- Job: carry a worm under a rover's floor, in grease, in mesh with a wheel above it.
- Datum: middle of the worm's axis; z along it, y up.
- Worm: 40 mm over its thread. Bearings 20 x 42 x 12, outer faces at z = -53 and +50; the worm ends at +52.
- Wheel: axis at y = 55, square to the worm; 82.5 across, 22 wide.
- Floor: 2 mm sheet, underside at y = 23, with an opening 40 wide and 86.4 along z.
- Two upright plates stand on the floor, inner faces at z = ±43. M5 threads in their lower edges at x = ±30.5, z = ±48.
- Flat covers close both ends, with M4 screws at x = ±19.5, y = ±18.
- Loads: 1,870 N along the worm, either way; 680 N downward.
- Room: 60 mm below the axis.
- Sand outside. One a year.

Both bearings must lie in line, so I bore one seat of 42.02 mm from one end, 103 mm deep. The 40 mm worm passes through it with its bearings on. At the far end a 3 mm lip with a 36 mm opening stops the outer ring; the cover holds the other. The body is 50 mm wide, which leaves 4 mm on each side of the bore.

The thrust of 1,870 N shouldn't rest on screws in clearance holes. A boss 85.9 mm long stands 4 mm up, through the floor and 2 mm between the upright plates. Its flat ends bear on them with 1,870 / (2 x 32) = 29 MPa.

A pocket 26 x 66 mm opens the bore to the wheel, with 2 mm beside its face. The flange is 72 mm wide and 10 mm thick, and four M5 screws go up through it at x = ±30.5, clear of the body.

I mill it from 6061: top and pocket, body, then the bore. It is tumbled and anodised against sand.

CAD program (build123d, mm):

```python
"""Worm housing. z is the worm's axis, y is up: it hangs under the belly."""

from functools import cache
from build123d import *

BELLY = 24
PITCH = {3: 0.5, 4: 0.7, 5: 0.8, 6: 1}
CLEAR = {3: 3.4, 4: 4.5, 5: 5.5, 6: 6.6}
SLIP = 0.02
B7004 = (20, 42, 12)
WORM_SEAT = B7004[1] + SLIP  # H7, with retaining compound


def grid(xs, ys):
    return [(x, y) for x in xs for y in ys]


BULKHEAD_X = {-1: 43, 1: 48}
BULKHEAD_T = 10
PIVOT_Z = 56
CHEEK_W, HUB_BLOCK_W = (2 * BULKHEAD_X[side] - BULKHEAD_T for side in (1, -1))
WORM_MODULE = 2.5
WORM_D = 35
WORM_TEETH = 30
WORM_FACE = 22
WORM_WHEEL_D = WORM_TEETH * WORM_MODULE
WORM_CENTRES = (WORM_WHEEL_D + WORM_D) / 2  # the worm lies below its wheel, in the grease
HOUSING_L, HOUSING_W, HOUSING_LIP, HOUSING_FLANGE = 106, 50, 50, (72, 10)
HOUSING_TOP, HOUSING_BOSS = BELLY - PIVOT_Z + WORM_CENTRES, (38, 4)  # the boss stands through the floor between the bulkheads, and takes the worm's thrust
HOUSING_BOLTS = (-30.5, 30.5)
HOUSING_SCREWS = grid((-19.5, 19.5), (-18, 18))
DOWN = (Align.CENTER, Align.CENTER, Align.MAX)
CUT = Mode.SUBTRACT
FLIP = Rot(180, 0, 0)


def at(points, z=0):
    return Locations(*[(x, y, z) for x, y in points])


def hole(d, depth):
    Cylinder(d / 2, depth, align=DOWN, mode=CUT)


def chamfered(section, size=0.4):
    """(diameter, z) corners, anticlockwise, as (radius, z) points with the outer corners broken; a third number is that corner's own chamfer."""
    corners, points = [Vector(c[0] / 2, c[1]) for c in section], []
    for k, here in enumerate(corners):
        come, go = here - corners[k - 1], corners[(k + 1) % len(corners)] - here
        leg = section[k][2] if len(section[k]) > 2 else size
        if leg and here.X and come.normalized().cross(go.normalized()).Z > 0.9:
            points += [here - come.normalized() * leg, here + go.normalized() * leg]
        else:
            points.append(here)
    return [(p.X, p.Y) for p in points]


def half_section(section, size=0.4):
    with BuildSketch(Plane.XZ) as outline:
        Polygon(*chamfered(section, size), align=None)
    return outline.sketch


def turn(section, size=0.4):
    revolve(half_section(section, size), Axis.Z)


def drilled_depth(m, depth):
    """How deep the tap drill goes at full diameter under a blind thread."""
    return depth + 3 * PITCH[m]


@cache
def blind_thread(m, depth):
    core, floor = m - PITCH[m], drilled_depth(m, depth)
    with BuildPart() as room:
        turn([(0, -floor - 0.3 * core), (core, -floor), (core, -depth), (m, -depth), (m, 0), (0, 0)], 0)
    return room.part


def tapped(m, depth):
    add(blind_thread(m, depth), mode=CUT)


def bulkheads(side):
    return -BULKHEAD_X[side], BULKHEAD_X[side]


def mouth(part, d, z):
    return [e for e in part.edges().filter_by(GeomType.CIRCLE) if abs(e.radius - d / 2) < 0.01 and abs(e.center().Z - z) < 0.01]


HOUSING_BORE, HOUSING_POCKET, HOUSING_THREAD = 36, (66, WORM_FACE + 4, 11), 9.5

with BuildPart() as housing:
    with Locations((0, HOUSING_TOP)):
        Box(HOUSING_W, HOUSING_TOP + HOUSING_W / 2, HOUSING_L, align=(Align.CENTER, Align.MAX, Align.CENTER))
        Box(*HOUSING_FLANGE, HOUSING_L, align=(Align.CENTER, Align.MAX, Align.CENTER))
    boss_top = Plane.XZ.offset(-HOUSING_TOP - HOUSING_BOSS[1])
    with BuildSketch(boss_top):
        RectangleRounded(HOUSING_BOSS[0], CHEEK_W - 0.1, 3)
    extrude(amount=HOUSING_BOSS[1])
    with Locations(Pos(0, 0, -HOUSING_L / 2) * FLIP):
        hole(WORM_SEAT, HOUSING_L / 2 + HOUSING_LIP)
        hole(HOUSING_BORE, HOUSING_L)
    chamfer(mouth(housing, WORM_SEAT, -HOUSING_L / 2), 0.4)
    with BuildSketch(boss_top):
        RectangleRounded(HOUSING_POCKET[1], HOUSING_POCKET[0], 6.5)
    extrude(amount=HOUSING_POCKET[2], mode=CUT)
    with Locations(Pos(0, 0, HOUSING_L / 2), Pos(0, 0, -HOUSING_L / 2) * Rot(0, 180, 0)), at(HOUSING_SCREWS):
        tapped(4, HOUSING_THREAD)
    with Locations(Pos(0, HOUSING_TOP, 0) * Rot(-90, 0, 0)), at(grid(HOUSING_BOLTS, bulkheads(1))):
        hole(CLEAR[5], HOUSING_FLANGE[1])

result = housing.part
```
